A small air valve needs a lid over its circuit board that also receives the lead's plug. In mm: x from the front edge, height from the joint.
- Below: an open nylon case, 14 long, 10 wide, walls 0.8, to be closed for good; no air pressure.
- Board 12 x 8 x 0.8, from x 1, lying on the joint's level; allow 2 above it for its parts.
- A lamp behind the plug must be visible from outside.
- Two pins at x 3.5, pitch 2.54, in a header reaching height 3.3.
- Plug: 3.8 x 6.4, centred at x 3.6, two front corners cut by 1; it goes in one way only and stops at height 10.5.
- Its latch, 3 wide, hooks in from behind at height 9.0.
- Up to about 85 °C.
- 60,000 a year.

The lamp decides the material: unfilled PA6 lets its light through, bears the heat and welds to the nylon case. No window or lens is needed.

The cap is a 14 x 10 mm lid with a tower at the front for the plug. The socket follows the plug's outline with 0.1 mm clearance, cut corners included, so a reversed plug will not enter. Its mouth is at height 10.5, where the plug's shoulder lands. A slot 3.4 mm wide through the rear wall takes the latch, with 0.15 mm of play above the barb.

Behind the tower a lower hump, hollow up to a 0.9 mm roof, makes room over the lamp and leads its light up.

Underneath, a recess 0.8 mm deep takes the board. A ledge 0.3 to 0.4 mm wide rests on its edges, and the space above clears the parts. The tower's sides lean 6.5 degrees, which leaves about 0.7 mm of wall at the thinnest part of the mouth.

CAD program (FreeCAD, mm):

```python
"""Coil cap. The front edge lies at x = 12 and the joint at z = 12.2; y = 0 is the middle of the width."""

import math

import FreeCAD as App
import Part
from FreeCAD import Vector

THICK = 16
SIDE = THICK / 2
DRAFT = 0.5  # on the mouldings' sides
CATCH_PLAY = 0.15  # behind the snaps' barbs
PILOT_W = 10
PILOT_H = 12.2
PILOT_L = 12
COIL_L = 14
PILOT_END = PILOT_L + COIL_L
CAP_Z = 16.3
LAMP_Z = 20
SOCKET_Z = 22.7
CAP_LEAN = 6.5
PLUG_X = 15.5
LAMP_BOARD_X, LAMP_BOARD_W, LAMP_BOARD_T = (13, 25), 8, 0.8
LATCH_Z = LAMP_Z + 1.2


def span(size, middle=0):
    return middle - size / 2, middle + size / 2


def grown(ends, by):
    return ends[0] - by, ends[1] + by


def box(x, y, z):
    return Part.makeBox(x[1] - x[0], y[1] - y[0], z[1] - z[0], Vector(x[0], y[0], z[0]))


def profile(start, end, corners, taper):
    """Raises a convex outline of (x, y), counterclockwise, along z; it narrows toward its end."""
    inset = abs(end - start) * math.tan(math.radians(taper))
    base = [Vector(x, y, start) for x, y in corners]
    count = len(base)
    inward = [Vector(0, 0, 1).cross(base[(i + 1) % count] - base[i]).normalize() for i in range(count)]
    top = []
    for i in range(count):
        a, b = inward[i - 1], inward[i]
        top.append(base[i] + (a + b) * (inset / (1 + a.dot(b))) + Vector(0, 0, end - start))
    outlines = [base[::-1], top]
    outlines += [[base[i - 1], base[i], top[i], top[i - 1]] for i in range(count)]
    faces = [Part.Face(Part.makePolygon(points + points[:1])) for points in outlines]
    return Part.makeSolid(Part.Shell(faces))


def pad(start, end, x, y, taper):
    return profile(start, end, [(x[0], y[0]), (x[1], y[0]), (x[1], y[1]), (x[0], y[1])], taper)


def plug_outline(margin):
    """Two cut corners let the plug in one way only"""
    (front, back), side = span(3.8 + 2 * margin, PLUG_X + 0.1), 3.2 + margin
    return [(back, -side), (back, side), (front + 1, side), (front, side - 1), (front, 1 - side), (front + 1, -side)]


whole, board = (PILOT_L, PILOT_END), PILOT_H + LAMP_BOARD_T

cap = pad(PILOT_H, CAP_Z, whole, span(PILOT_W), DRAFT)
corners = [(PILOT_END, PILOT_H), (PILOT_END, CAP_Z), (PILOT_END - 0.6, CAP_Z), (PILOT_END, PILOT_H)]
end_face = Part.Face(Part.makePolygon([Vector(x, -SIDE, z) for x, z in corners]))
cap = cap.cut(end_face.extrude(Vector(0, THICK, 0)))

cap = cap.multiFuse([
    pad(CAP_Z, LAMP_Z, (PILOT_L + 0.1, 22.3), span(PILOT_W - 0.2), CAP_LEAN),
    pad(CAP_Z, SOCKET_Z, (PILOT_L + 0.1, 19), span(PILOT_W - 0.2), CAP_LEAN),
]).removeSplitter()

pockets = [
    box(grown(LAMP_BOARD_X, 0.1), span(LAMP_BOARD_W + 0.2), (PILOT_H, board)),
    box((PILOT_L + 1.4, PILOT_END - 1.4), span(7.4), (board, CAP_Z - 0.9)),
    pad(CAP_Z - 0.9, LAMP_Z - 0.9, (18.4, 21.1), span(7.2), 1),
    profile(SOCKET_Z, CAP_Z - 0.9, plug_outline(0.1), DRAFT),
    box((17, 19), span(3.4), (LAMP_Z + 0.1, LATCH_Z + CATCH_PLAY)),  # for the plug's latch
]
for pocket in pockets:
    cap = cap.cut(pocket)

result = cap.removeSplitter()
Part.show(result)
```
